A mower's cutting deck, about 7 kg, hangs from the body at one point on each side and at a post in front, and must be lowered by hand through 40 mm and clamped anywhere between. This piece makes the side connection. From the deck's flat aluminium top, an M8 bolt fixed in the body sits 21 mm up when the deck is highest and 61 mm up when it is lowest. The piece is clamped between a 35 mm round spacer face and an M8 washer and nut, and should itself stop the travel at both ends. A chain guard ends 36 mm behind the bolt. If the deck strikes a kerb, allow 150 N lengthwise at each side. Ten a year, in wet grass.

A slot and one bolt give guide, clamp and both stops in a single flat piece. The slot is 8.4 mm wide and 40 + 8 = 48 mm long, from 17 to 65 mm above the deck, so its round ends meet the M8 bolt at the limits. Above it 8 mm of metal remains, which makes the piece 73 mm high.

The upper part is 28 mm wide, leaving 9.8 mm beside the slot for the washer to press on. The foot spreads to 58 mm for a long weld and still clears the chain guard by 7 mm.

With the deck lowest, the kerb load bends the two strips beside the slot. Even as separate cantilevers from the slot's lower end, each sees 75 N × 44 mm on 80 mm³, or 41 MPa. So 5 mm 5052 aluminium is enough, and it welds to the deck. I laser-cut it, tumble its edges, and coat it with the deck.

The part in build123d (millimetres):

```python
"""Hanger, drawn lying flat: y runs up from the deck's top, z through the thickness.

DECK_Z and CLAMP_Z are heights above the lawn, with the deck highest.
"""

from build123d import *

DECK_Z = 84
DECK_T = 5
DECK_TRAVEL = 40
DECK_TOP = DECK_Z + DECK_T
CLAMP_Z = 110
HANGER_T = 5
HANGER_SLOT = 8.4
HANGER = [(29, 0), (29, 15), (14, 29), (14, 73)]


def outline(points, radii=(), plane=Plane.XY):
    """A polygon, with a radius at each corner that is given one."""
    with BuildSketch(plane) as sketch:
        with BuildLine():
            Polyline(*points, close=True)
        make_face()
        for point, r in zip(points, radii):
            if r:
                fillet(sketch.vertices().sort_by_distance(Vector(*point))[0], r)
    return sketch.sketch


def mirrored(half):
    return [*half, *[(-x, y) for x, y in half[::-1] if x]]


with BuildPart() as hanger:
    with BuildSketch():
        add(outline(mirrored(HANGER), [0, 4, 6, 5, 5, 6, 4]))
        with Locations((0, CLAMP_Z - DECK_TOP + DECK_TRAVEL / 2)):
            SlotOverall(DECK_TRAVEL + 8, HANGER_SLOT, rotation=90, mode=Mode.SUBTRACT)  # its ends stop on the M8 clamp bolt
    extrude(amount=HANGER_T)

result = hanger.part
```
